- Job: holds three rubber skirts along the front edge of a towed mower's deck.
- Datum: the deck's top face and centreline.
- Deck edge: straight for 216 mm each side of the centreline, then swept back 30° to 580 mm. The deck is 3 mm steel plate, and this edge has no other support.
- Skirts: 5 mm rubber, one per straight, hanging outside the deck edge. Each has three M6 bolts at 178 mm pitch, 61 mm above the datum. The middle skirt is centred; on each side the bolts are 38, 216 and 394 mm from the corner. The rubber reaches 18 mm above the bolts.
- Nothing rigid may hang below the deck here, because brush enters there.
- Loads: brush dragging on the rubber, thrown stones.
- Outdoors, wet.
- 800 a year.

The rubber has to hang from above, since nothing rigid may hang under the deck's edge. So the rail is an upright strip standing on the deck, its outer face flush with the edge.

It is 4 mm mild steel, laser cut with its nine 6.6 mm holes, bent 30° at two places and welded down. One bent strip keeps the three straights in line with each other, which separate pieces would leave to the welder. The inside bend radius equals the thickness.

The height is 79 mm: 61 mm to the bolts plus the 18 mm of rubber above them, so the skirts are backed up to their top edge. Standing on edge, the strip also stiffens the 3 mm deck along its free front. Each wing is 418 mm long and ends just inside the deck's corner. Powder coat protects it.

CAD program (CadQuery, mm):

```python
"""Skirt rail."""

import math
import cadquery as cq

CLEAR = {6: 6.6, 8: 9, 10: 11, 12: 13.5, 20: 20.5, 24: 24.5}  # clearance holes by bolt size
PLATE = 4
NOSE_X, NOSE_Y, SWEEP = 216, -675, 30  # the front is straight to NOSE_X, then swept back
SKIRT_W = 424
SKIRT_TOP = 79
SKIRT_PITCH = 178
SKIRT_EDGE = 18


def both_sides(*half):
    """Points of the +x half, then their mirror images."""
    return [*half, *[(-x, y) for x, y in reversed(half)]]


def skirt_plane(s):
    """Plane on the rail's outer face, where a skirt's inner face lies, at the middle of the skirt's row of holes."""
    a = math.radians(s * SWEEP)
    along = cq.Vector(math.cos(a), math.sin(a), 0)
    nose = cq.Vector(s * NOSE_X, NOSE_Y, SKIRT_TOP - SKIRT_EDGE)
    return cq.Plane(
        origin=nose + along * (s * (SKIRT_W / 2 + 4)),
        xDir=along,
        normal=(math.sin(a), -math.cos(a), 0),
    )


SKIRTS = [skirt_plane(s) for s in (1, 0, -1)]
SKIRT_HOLES = [(k * SKIRT_PITCH, 0) for k in (-1, 0, 1)]

inset = PLATE / 2
sweep = math.radians(SWEEP)
corner = cq.Vector(NOSE_X - inset * math.tan(sweep / 2), NOSE_Y + inset)
end = corner + cq.Vector(math.cos(sweep), math.sin(sweep)) * (SKIRT_W - 6)
across = cq.Vector(-math.sin(sweep), math.cos(sweep)) * inset
end_out, end_in = end - across, end + across

outer = both_sides((end_out.x, end_out.y), (NOSE_X, NOSE_Y))
inner = both_sides(
    (end_in.x, end_in.y),
    (NOSE_X - PLATE * math.tan(sweep / 2), NOSE_Y + PLATE),
)

rail = (
    cq.Workplane("XY")
    .polyline(outer + inner[::-1])
    .close()
    .extrude(SKIRT_TOP)
    # inside of the bends, then the outside
    .edges("|Z").edges(">>Y[1]").fillet(PLATE)
    .edges("|Z").edges("<Y").fillet(2 * PLATE)
)
for skirt in SKIRTS:
    rail = rail.cut(
        cq.Workplane(skirt)
        .pushPoints(SKIRT_HOLES)
        .circle(CLEAR[6] / 2)
        .extrude(-2 * PLATE)
    )

result = rail
```
